Two ferrite arc magnets, 19 mm long, face each other in a motor can of 22.8 mm bore, and this part must push them apart at one gap so that their far edges stay hard against fixed stops in the opposite gap. Measured from the motor's axis, the magnets fill radii 8.9 to 11.4 mm, and the gap's two edges are radial, 23.5° to each side of its middle; a rotor of 17.1 mm diameter spins inside. It goes in along the axis from the can's open end after the magnets, must stay within their length and hold through parcel shocks, and 200,000 are made a year.

The push has to survive scatter in the magnets' width, so the part is a spring and not a solid wedge. A hairpin of 0.8 mm spring wire does it in one piece, bent without any cutting tool of its own.

It lies flat, 10.2 mm from the axis. There the magnet edges are 2 × 10.2 × tan 23.5° = 8.9 mm apart, and the hairpin measures 8.8 mm over its tips, so the round wire bears on the sloping edges. Its inner side is 9.8 mm from the axis, 1.25 mm clear of the rotor.

The bow has a 3.15 mm centre-line radius. Two 10 mm legs splay 5° each, then turn parallel for the last 2 mm, so the ends slide in along the magnets and don't dig into the brittle ferrite. Overall it is 15.5 mm long, within the magnets' 19 mm. These are the seated sizes; it is bent more open, and that gives the force.

The model, in FreeCAD:

```python
"""Magnet spring. A hairpin: the bow is centred on the origin, the legs splay toward +y and end parallel."""

from math import cos, radians, sin

import FreeCAD as App
import Part
from FreeCAD import Vector

SPRING_WIRE = 0.8
SPRING_BOW_R = 3.15
SPRING_LEG = 10
SPRING_SPLAY = 5
SPRING_TIP = 2


def polar(r, angle):
    return Vector(r * cos(radians(angle)), r * sin(radians(angle)), 0)


root = polar(SPRING_BOW_R, -SPRING_SPLAY)
along = polar(1, 90 - SPRING_SPLAY)

leg_end = root + along * SPRING_LEG
knee_centre = leg_end - root
knee_mid = knee_centre + polar(SPRING_BOW_R, -SPRING_SPLAY / 2)
knee_end = knee_centre + Vector(SPRING_BOW_R, 0, 0)
tip_end = knee_end + Vector(0, SPRING_TIP, 0)

bow = Part.Arc(root, Vector(0, -SPRING_BOW_R, 0), Vector(-root.x, root.y, 0)).toShape()
leg = Part.LineSegment(leg_end, root).toShape()
knee = Part.Arc(knee_end, knee_mid, leg_end).toShape()
tip = Part.LineSegment(tip_end, knee_end).toShape()
mirrored = [e.mirror(Vector(0, 0, 0), Vector(1, 0, 0)) for e in (leg, knee, tip)]
wire = Part.Wire([tip, knee, leg, bow] + mirrored)

profile = Part.Wire([Part.makeCircle(SPRING_WIRE / 2, tip_end, Vector(0, 1, 0))])
spring = wire.makePipeShell([profile], True, False)

result = spring
Part.show(result)
```
